Mains electronics lie under the floor of a storage cabinet where clinic staff keep oils and gels. The service opening in that floor needs a lid that a spill can't pass.

Datum: the middle of the opening.
- Opening: 392 x 330 mm (x by y), corners 15 mm.
- M4 threads round it: at x = ±60 and ±180 with y = ±172, and at x = ±203 with y = ±55.
- Foam, 3 mm thick and squeezed to 2 mm, lies between lid and floor.
- Posts limit the room: their faces are at x = −212 and x = +213.
- An M5 earth bolt goes through at x = −167, y = 140. Under the lid, a toothed washer between lid and terminal bites through the coat.
- Load: 10 kg of bottles, spread out.
- Opened only for service. One a machine, 100 machines a year.

A flat plate on foam is enough, provided it stays flat between its screws and every head on it is sealed. It is laser cut from 3 mm 5052 sheet and anodised against oil and cleaners.

At 420 x 358 mm it overlaps the opening by 14 mm all round, which gives the foam a full rim with the screws in its middle. It ends 2 mm short of the nearest post. Twelve 4.5 mm holes match the floor's threads, no more than 120 mm apart, so the foam is squeezed evenly.

Taken as a plate supported at its edges, the lid sags about 0.3 mm under 98 N spread over the opening. That is well inside the 1 mm by which the foam is squeezed. A 5.5 mm hole takes the earth bolt. The foam can't seal this hole, which lies inside its ring, nor the twelve screws, whose threads go right through the floor: past bare heads, a spill can seep to the mains electronics. So all thirteen heads are bedded in neutral-cure silicone sealant, which doesn't attack the metal. The twelve screws are bedded afresh after each service; the earth bolt stays in the lid, and makes its contact on the underside, clear of the sealant. The corners are rounded to 10 mm.

The model, in OpenSCAD:

```openscad
// Deck lid. The middle of the opening lies at x = -58, y = 0, and the lid's underside at z = 0.

$fn = 96;

HATCH = [392, 330];  // the opening
HATCH_X = -58;       // x of its middle
LID_LAP = 14;        // the lid's overlap
LID_T = 3;           // the lid's thickness
LID_R = 10;          // the lid's corner radius
CLEAR_4 = 4.5;       // clearance holes for M4 and M5
CLEAR_5 = 5.5;
SIDES = [-1, 1];
eps = 0.01;

LID_EARTH = [-225, 140];  // this bolt's head and those of the twelve screws are bedded in silicone sealant
LID_SCREWS = [
    for (x = [-180, -60, 60, 180], k = SIDES) [HATCH_X + x, k * (HATCH[1] + LID_LAP) / 2],
    for (y = [-55, 55], k = SIDES) [HATCH_X + k * (HATCH[0] + LID_LAP) / 2, y]
];


module rounded_rectangle(size, r) {
    offset(r = r)
        square([size[0] - 2 * r, size[1] - 2 * r], center = true);
}


module hole(at, d) {
    translate([at[0], at[1], -eps])
        cylinder(d = d, h = LID_T + 2 * eps);
}


difference() {
    translate([HATCH_X, 0, 0])
        linear_extrude(height = LID_T)
            rounded_rectangle([HATCH[0] + 2 * LID_LAP, HATCH[1] + 2 * LID_LAP], LID_R);

    for (p = LID_SCREWS)
        hole(p, CLEAR_4);
    hole(LID_EARTH, CLEAR_5);
}
```
